This is the lower half of a folding two-blade propeller's hub; a 2.5 mm plate closes it from above. Heights count from the motor's top face.
- The motor has four M3 threads on a 22 mm circle, two of them on the line of the blades, and a centring pilot 7.95 mm across and 2 mm high.
- The blade pivots lie 29 mm to each side of the centre. Each is a bush pressed in from below, 8.03 mm across, with a head.
- Each blade root is a disc 22 mm across and 6 mm thick. Two 0.5 mm washers and a disc spring, 0.6 mm high when set, share its gap.
- Blades fold at least 90° each way, and need a stop soon after.
- Each blade pulls outward with 1 kN and lifts with 50 N, 238 mm beyond its pivot.
- Outdoor use; 720 a year.

The upper plate has to sit at a fixed height, or the springs lose their setting. I mill the lower plate and its spacer as one piece of 7075: a 4 mm plate, and a block that rises to 4 + 6 + 1 + 0.6 = 11.6 mm.

In plan it is a dog bone, 80 mm long, with 22 mm eyes and a 16 mm waist. At the pivot, lift bends the pair of plates with 50 × 0.238 = 11.9 N m, or 1.1 kN in each over the 10.85 mm between them. With half the blade's pull, the lower one carries 1.6 kN on the 56 mm² beside the bush, which is 29 MPa.

The block is 35 × 15.4 mm, and its corners stop the folding blades. Two of the motor's screws pass through it and clamp the upper plate as well. The other two sit in side lugs and hold the hub alone. An 8 mm centre hole fits the pilot. Clear anodising leaves it bright.

CAD program (build123d, mm):

```python
"""Hub."""

import math
from build123d import *

CLEAR = {3: 3.4, 4: 4.5}
SEAT_PILOT = 8
BLADE_PIVOT, ROOT_D, ROOT_T, ROOT_WASHER = 29, 22, 6, 0.5
SPRING_GAP = 0.6
HUB_T = 4
HUB_WAIST = 16
HUB_BLOCK = 35
HUB_ARM = 10
HUB_CIRCLE = 22
HUB_H = HUB_T + ROOT_T + 2 * ROOT_WASHER + SPRING_GAP
BUSH_D = 8


def polar(r, degrees, across=0):
    c, s = math.cos(math.radians(degrees)), math.sin(math.radians(degrees))
    return r * c - across * s, r * s + across * c


def circle_of(d, count, start=0):
    return [polar(d / 2, start + 360 * k / count) for k in range(count)]


def inner_corners(sketch, test):
    return [v for v in sketch.vertices() if test(v.X, v.Y)]


HUB_SCREWS = circle_of(HUB_CIRCLE, 4)


def dog_bone(cross=False):
    """Plan of the hub's plates: an eye at each blade pivot and, on the lower one, two screw lugs."""
    with BuildSketch() as outline:
        Rectangle(2 * BLADE_PIVOT, HUB_WAIST)
        with Locations((BLADE_PIVOT, 0), (-BLADE_PIVOT, 0)):
            Circle(ROOT_D / 2)
        if cross:
            SlotCenterToCenter(HUB_CIRCLE, HUB_ARM, rotation=90)
        fillet(inner_corners(outline, lambda x, y: abs(abs(y) - HUB_WAIST / 2) < 0.01 and abs(x) > HUB_ARM), 6)
        if cross:
            fillet(inner_corners(outline, lambda x, y: abs(abs(y) - HUB_WAIST / 2) < 0.01 and abs(x) < HUB_ARM), 2.9)
    return outline.sketch


def hub_block_outline():
    with BuildSketch() as outline:
        RectangleRounded(HUB_BLOCK, HUB_WAIST - 0.6, 1)
    return outline.sketch


BLADE_PIVOTS = [(BLADE_PIVOT, 0), (-BLADE_PIVOT, 0)]

outline, spacer = dog_bone(cross=True), hub_block_outline()
with BuildPart() as hub:
    extrude(outline, amount=HUB_T)
    extrude(spacer, amount=HUB_H)  # its corners stop the blades
    for spots, d in ((HUB_SCREWS, CLEAR[3]), (BLADE_PIVOTS, BUSH_D), ([(0, 0)], SEAT_PILOT)):
        with Locations(*spots):
            Hole(d / 2)

result = hub.part
```
